We need a spring to shut the right-hand lever of a music clip; 5,000 a year. Positions are from the pivot axis and the product's middle plane, as the player sees it.

It sits round a 4.2 mm sleeve, between the lever's face at 1.85 mm right and a pillar's ball that starts at about 22 mm. It may be up to 10 mm across.

One end pushes the lever's pad toward the player. The pad's back face is 5.5 mm in front of the axis; bear on it 8.5 mm below the axis and no more than 8 mm out.

The other end reacts upward under a 4 mm pillar, 24 mm right and level with the axis. The pillar is plain from 10 to 17 mm behind the axis. Stay below its top, where paper rests.

Give at least 145 N mm shut and no more than 235 after 42 degrees of opening. It gets wet and has no coating.

The moment may rise by only 90 N mm over 42 degrees, so the spring must be soft and well wound up beforehand. That calls for many turns, and the sleeve has room for them.

I use 1.3 mm stainless spring wire, 301, which when fitted has 6 mm mean diameter and 13.3 turns. At E = 193 GPa the rate is 1.88 N mm per degree. Fitted 80 degrees wound, it gives 151 N mm shut and 230 open. The wire then carries 230 / 0.216 = 1,060 MPa, or about 1,270 at the inside of the curve.

The turns are coiled at 1.4 mm pitch and lie at 1.38 when fitted, which keeps them just apart and makes the coil 19.6 mm long. Opening winds it tighter, and its 4.7 mm bore shrinks by only 0.05 mm, so it stays free of the sleeve.

One leg runs out behind the pad to 7 mm. The other passes under the pillar and turns up outside it, ending below its top.

The model shows the spring free, as the coiler makes it: 13.1 turns at 6.1 mm mean diameter, with the pad's leg swung 80 degrees forward and up from its place behind the pad. Coiled to its fitted shape, it would be slack with the lever shut and give 0 N mm, not 145.

The model, in CadQuery:

```python
"""Right spring, free, as coiled; fitting it winds it up by PRELOAD."""

from math import acos, atan, degrees
import cadquery as cq

PILLAR_Y = 24
PILLAR_D = 4
LEVER_T = 1.5
PAD_X = -7
WIRE_D, COIL_R, COIL_PITCH, COIL_TURNS, COIL_START = 1.3, 3.05, 1.4, 13, 2.55  # fitted: radius 3, pitch 1.38
HOOK_R, HOOK_X, HOOK_TOP = 2.6, 11, 1.5
TOE_Y, TOE_Z = 7, -8.5  # tip of the leg that lies behind the pad, when fitted
PRELOAD = 80  # degrees from free to fitted with the lever shut


def spring_path():
    """The right spring's free wire: toe swung forward from the lever's pad, coil, hook under the pillar."""
    toe = cq.Vector(PAD_X + LEVER_T + WIRE_D / 2, TOE_Z)
    under = cq.Vector(HOOK_X, -(PILLAR_D + WIRE_D) / 2)
    start = 180 + degrees(atan(toe.y / toe.x) - acos(COIL_R / toe.Length)) - PRELOAD
    end = degrees(atan(under.y / under.x) + acos(COIL_R / under.Length))
    length = (COIL_TURNS + (start - end) / 360) * COIL_PITCH
    coil = (
        cq.Wire.makeHelix(COIL_PITCH, length, COIL_R, lefthand=True)
        .rotate(cq.Vector(0, 0, 0), cq.Vector(0, 0, 1), start)
        .moved(cq.Location(cq.Plane.XZ((0, -COIL_START, 0))))
    )
    swung = cq.Plane.XZ().rotated((0, 0, -PRELOAD))
    pad_leg = [
        swung.toWorldCoords((toe.x, toe.y, TOE_Y)),
        swung.toWorldCoords((toe.x, toe.y, COIL_START)),
        coil.startPoint(),
    ]
    outside = -PILLAR_Y + under.y
    pillar_leg = [
        coil.endPoint(),
        cq.Vector(HOOK_X, -COIL_START - length, under.y),
        cq.Vector(HOOK_X, outside, under.y),
        cq.Vector(HOOK_X, outside, HOOK_TOP),
    ]
    return pad_leg, coil, pillar_leg


def sweep_wire(path, origin, heading, frenet=False):
    """Round wire along a path, its section square to the heading."""
    return (
        cq.Workplane(cq.Plane(origin, normal=heading))
        .circle(WIRE_D / 2)
        .sweep(path, isFrenet=frenet, transition="transformed", clean=False)
    )


pad_leg, coil, pillar_leg = spring_path()
pad_path = cq.Wire.makePolygon(pad_leg).fillet(HOOK_R)
pillar_path = cq.Wire.makePolygon(pillar_leg).fillet(HOOK_R)

spring = (
    sweep_wire(pad_path, pad_leg[0], pad_leg[1] - pad_leg[0])
    .union(sweep_wire(coil, pad_leg[2], pad_leg[2] - pad_leg[1], frenet=True), clean=False)
    .union(sweep_wire(pillar_path, pillar_leg[0], pillar_leg[1] - pillar_leg[0]), clean=False)
)

result = spring
```
